The rear wall of a cutting machine's carriage has an opening for setting the boom's rollers, 232 wide and 140 high. It needs a removable hatch that also lets out the cooling air.

M4 nuts are already in the wall, at ±127 across and ±55 up from the opening's middle. A 60 mm fan in the side of the carriage, with a bore of 57, pushes up to 38 m³ an hour through the housing. The hatch must not throttle it.

There is no load beyond handling. Grinding dust is in the air, and the wall is painted steel, so the hatch has to be earthed through its fixing. We build 300 machines a year, one hatch each.

Cover, vent and earth can all be had from one flat sheet. I take 1.5 mm DC01, laser-cut and powder coated.

It measures 272 x 154. The lap is 20 at the sides, where the four screws sit, and 7 above and below. Its corners are rounded to 4.

For the air there are twelve upright slots, 5 wide and 60 long, at a pitch of 16. Together they open 12 x 295 = 3,540 mm². The fan's bore is 2,550 mm², so the outlet is the wider of the two, and the air leaves at about 3 m/s. The row is 181 wide and lies wholly within the opening. The 11 mm bars between slots keep the sheet stiff enough to handle. The slots have no filter: dust can settle in when the fan is off.

M4 clearance holes of 4.5 take the screws, with toothed washers that cut through the coating for the earth.

The part in CadQuery (millimetres):

```python
"""Hatch."""

import cadquery as cq

CLEAR = {2: 2.4, 3: 3.4, 4: 4.5, 5: 5.5, 6: 6.6, 8: 9}


def corners(x, y):
    return [(-x, -y), (x, -y), (x, y), (-x, y)]


SHEET = 1.5
HATCH = (272, 154)
HATCH_SCREWS = corners(127, 55)
LOUVRES, LOUVRE_PITCH, LOUVRE = 12, 16, (5, 60)  # air outlet in the hatch

hatch = (
    cq.Workplane("XY")
    .rect(*HATCH)
    .extrude(SHEET)
    .edges("|Z")
    .fillet(4)
)
screws = (
    cq.Workplane("XY")
    .pushPoints(HATCH_SCREWS)
    .circle(CLEAR[4] / 2)
    .extrude(SHEET)
)
louvres = (
    cq.Workplane("XY")
    .rarray(LOUVRE_PITCH, 1, LOUVRES, 1)
    .slot2D(LOUVRE[1], LOUVRE[0], 90)
    .extrude(SHEET)
)

result = hatch.cut(screws).cut(louvres)
```
